Halfway along each side of a welded delivery cart, a short upright props the top side rail. Without a prop, the rail spans 640 mm between the corner posts.

1. Below is the flat top of a 25 mm square stainless tube that runs fore and aft.
2. Above is the rail, a 20 mm stainless tube with a 2 mm wall, parallel to the lower tube. Its axis is 142.5 mm over that flat face and in the same upright plane.
3. A person may lean on the rail with 800 N.
4. A side panel stands 20 mm outboard of the rail's axis, and the load frame 14 mm inboard.
5. The cart is wiped with disinfectant, and must not trap liquid in joints.

Forty are needed each year.

The prop is there to halve the rail's span. Over 640 mm, 800 N bends a 20 × 2 mm rail to 128 N m, or 276 MPa, above the 205 or so at which 304 yields. With a support in the middle it is half that.

The post itself is hardly loaded: 800 N on the 177 mm² of a 25 × 2 mm square tube is less than 5 MPa. I take that section because it matches the width of the tube below, so the foot can be welded all round, and it stays 7.5 mm clear of the panel and 1.5 mm clear of the load frame.

It is 304, sawn square at the foot and fish-mouthed at the top to the rail's 10 mm radius. Both ends are closed by welds, so a 3 mm hole, 25 mm above the foot, lets hot air out. It faces inboard, away from the wiped side. Left open, it would let in liquid that cannot drain from the 23.5 mm below it. So once the welds are cold and the post is dry inside, the hole is filled with neutral-cure silicone sealant, smoothed flush with the wall. The sealant cures before the cart is first wiped.

The model, in build123d:

```python
"""Middle post, lying along x: its foot is at x = 0, the rail crosses its top along z, and +y faces inboard."""

from build123d import *

WALL = 2
VENT = 3
POST_SHORT = 3  # a post ends this far from the axis of its rail
CROSS_D = 32
TOP_D = 30
RAIL_D = 20
RAIL_HIGH = 330
BOX = 25
BOX_R = 3
BOX_Z = 175
BOX_TOP = BOX_Z + BOX / 2
Y = Vector(0, 1, 0)
UP = (Align.CENTER, Align.CENTER, Align.MIN)


def tube(d, wall, start, end, box=False):
    """A length of round or square tube along x."""
    with BuildPart() as length:
        with BuildSketch(Plane.YZ.offset(start)):
            if box:
                RectangleRounded(d, d, BOX_R)
                RectangleRounded(d - 2 * wall, d - 2 * wall, BOX_R - wall, mode=Mode.SUBTRACT)
            else:
                Circle(d / 2)
                Circle(d / 2 - wall, mode=Mode.SUBTRACT)
        extrude(amount=end - start)
    return length.part


def wall_holes(xs, d, way, depth=TOP_D):
    """Holes from the axis of a tube out through one wall."""
    with BuildPart() as drills:
        with Locations(*[Plane((x, 0, 0), z_dir=way) for x in xs]):
            Cylinder(d / 2, depth, align=UP)
    return drills.part


def cope(xs, d):
    """The saddles in which a tube meets the tubes that cross its ends."""
    with BuildPart() as cutters:
        with Locations(*[(x, 0) for x in xs]):
            Cylinder(d / 2, 2 * CROSS_D)
    return cutters.part


with BuildPart() as part:
    add(tube(BOX, WALL, 0, RAIL_HIGH - BOX_TOP - POST_SHORT, box=True))
    add(cope([RAIL_HIGH - BOX_TOP], RAIL_D), mode=Mode.SUBTRACT)
    add(wall_holes([BOX], VENT, Y), mode=Mode.SUBTRACT)  # vent for welding, filled with silicone sealant once the welds are cold

result = part.part
```
